A thumb catch holds our rope cutter shut against its spring. Datum: tool pivot; x towards the hand, y up; z = 0 is 0.7 mm above the handle's wall, a gap filled by a wave washer.

- It turns on a rivet step of 5 mm at (18.4, 12.2). The rivet's 6 mm head starts at z = 1.5.
- It holds a blade, z −2.85 to 1.65, by a tooth 2 mm deep. The tooth's face passes (22.1, 0.5), runs at 9.5° to x, faces down and is open towards +x. Its root radius is 0.3 mm. The load is 90 N.
- A rivet head, 5.4 mm across, domes up to z = 0.45 at (34, 9.9).
- The handle's lower edge lies 13.4 mm from the pivot, normal at 62°, and turns up at (27.8, 0.4). It should limit the free swing.

A thumb works it, sometimes wet or gloved. 100,000 a year.

The rivet leaves 1.5 mm for the catch, so it is pressed from 1.5 mm DC01 sheet, then case hardened against wear and blackened.

A finger about 2.5 mm wide reaches under the tooth. With 90 N at its end, bending is about 150 MPa at its root. Flat sheet would touch the blade over only 1.5 mm of its thickness, so the tip is bent down 2.4 mm. The bent tip also meets the handle's edge after 12.7° and ends the free swing. By then the finger has moved 2.7 mm, clear of the 2 mm tooth. Its inner corner is cut off to miss the tooth's root radius.

The thumb pad is 12 mm across and lies beyond the hole, for leverage. It is domed by 1.8 mm over a 10.6 mm circle. The dome gives the thumb a hold, and its hollow passes over the rivet head. The 5.2 mm hole turns freely on the 5 mm step.

The model, in CadQuery:

```python
"""Catch."""

import math
import cadquery as cq

RIVETS = [(18.4, 12.2), (34, 9.9)]
TOOTH, TOOTH_DEPTH, TOOTH_R = cq.Vector(22.1, 0.5), 2, 0.3  # where the catch bears on the front blade's heel
UNDERCUT = 8  # of the tooth, so that the spring draws the catch in
CATCH_T = 1.5
CATCH_R = 5
FINGER = 2.6
FINGER_L = 2.6
PAD, PAD_RIM, PAD_D, PAD_RISE = cq.Vector(31.9, 8.4), 6, 10.6, 1.8
TRIM_PLAY = 0.12  # between the finger and the tooth's face
TAB, TAB_BEND = 2.4, 0.75  # the finger's tip is bent down this far
CATCH_HOLE = 5.2
FINGER_TIP = -TOOTH_DEPTH / 2
UP = cq.Vector(0, 0, 1)
EYE = cq.Vector(*RIVETS[0])
TOOTH_ANGLE = math.atan2((TOOTH - EYE).y, (TOOTH - EYE).x) + math.radians(90 - UNDERCUT)
TOOTH_WAY = cq.Vector(math.cos(TOOTH_ANGLE), math.sin(TOOTH_ANGLE))
TOOTH_OFF = TOOTH_WAY.cross(UP)


def heel(along, across):
    """A point by the heel's tooth: along the face that the catch bears on, and off that face."""
    return TOOTH + TOOTH_WAY * along + TOOTH_OFF * across


def on_circle(center, radius, angle):
    """The point of a circle at an angle in degrees."""
    a = math.radians(angle)
    return center.x + radius * math.cos(a), center.y + radius * math.sin(a)


def pad(grow):
    """The ball whose cap is the thumb pad: its top (grow = 0) or its hollow (grow = -CATCH_T)."""
    radius = (PAD_D**2 / 4 + PAD_RISE**2) / (2 * PAD_RISE)
    return cq.Workplane(origin=(PAD.x, PAD.y, CATCH_T + PAD_RISE - radius)).sphere(radius + grow)


def catch_plate():
    """The catch without its finger."""
    way = PAD - EYE
    top = math.degrees(math.atan2(way.y, way.x) + math.acos((CATCH_R - PAD_RIM) / way.Length))
    throat = FINGER_TIP + FINGER_L
    root, nook = heel(throat, FINGER), heel(throat, -3)
    return (
        cq.Workplane()
        .moveTo(*on_circle(EYE, CATCH_R, top))
        .lineTo(*on_circle(PAD, PAD_RIM, top))
        .threePointArc(on_circle(PAD, PAD_RIM, (top - 60) / 2), on_circle(PAD, PAD_RIM, -60))
        .lineTo(root.x, root.y)
        .lineTo(nook.x, nook.y)
        .lineTo(*on_circle(EYE, CATCH_R, 222))
        .threePointArc(on_circle(EYE, CATCH_R, (top + 222) / 2), on_circle(EYE, CATCH_R, top))
        .close()
        .moveTo(*RIVETS[0])
        .circle(CATCH_HOLE / 2)
        .extrude(CATCH_T)
        .edges("|Z")
        .edges(cq.selectors.NearestToPointSelector((nook.x, nook.y, CATCH_T / 2)))
        .fillet(2)
    )


def finger_plane(across):
    """Upright, along the finger, from the outside of its tip."""
    return cq.Plane(origin=heel(FINGER_TIP, across), xDir=TOOTH_WAY, normal=TOOTH_OFF)


finger = (
    cq.Workplane(finger_plane(TRIM_PLAY))
    .moveTo(0, -TAB)
    .lineTo(0, -TAB_BEND)
    .tangentArcPoint((CATCH_T + TAB_BEND, CATCH_T), relative=False)
    .lineTo(FINGER_L, CATCH_T)
    .lineTo(FINGER_L, 0)
    .lineTo(CATCH_T + TAB_BEND, 0)
    .tangentArcPoint((CATCH_T, -TAB_BEND), relative=False)
    .lineTo(CATCH_T, -TAB)
    .close()
    .extrude(FINGER - TRIM_PLAY)
)

# its corner clears the root of the tooth
clearance = (
    cq.Workplane(cq.Plane(origin=heel(FINGER_TIP, TRIM_PLAY), xDir=TOOTH_WAY, normal=UP))
    .polygon(4, 2 * TOOTH_R)
    .extrude(TAB, both=True)
)

cap = pad(0).intersect(
    cq.Workplane(origin=(PAD.x, PAD.y, CATCH_T))
    .box(2 * PAD_RIM, 2 * PAD_RIM, 2 * PAD_RISE, centered=(True, True, False))
)

result = catch_plate().union(finger).cut(clearance).union(cap).cut(pad(-CATCH_T))
```
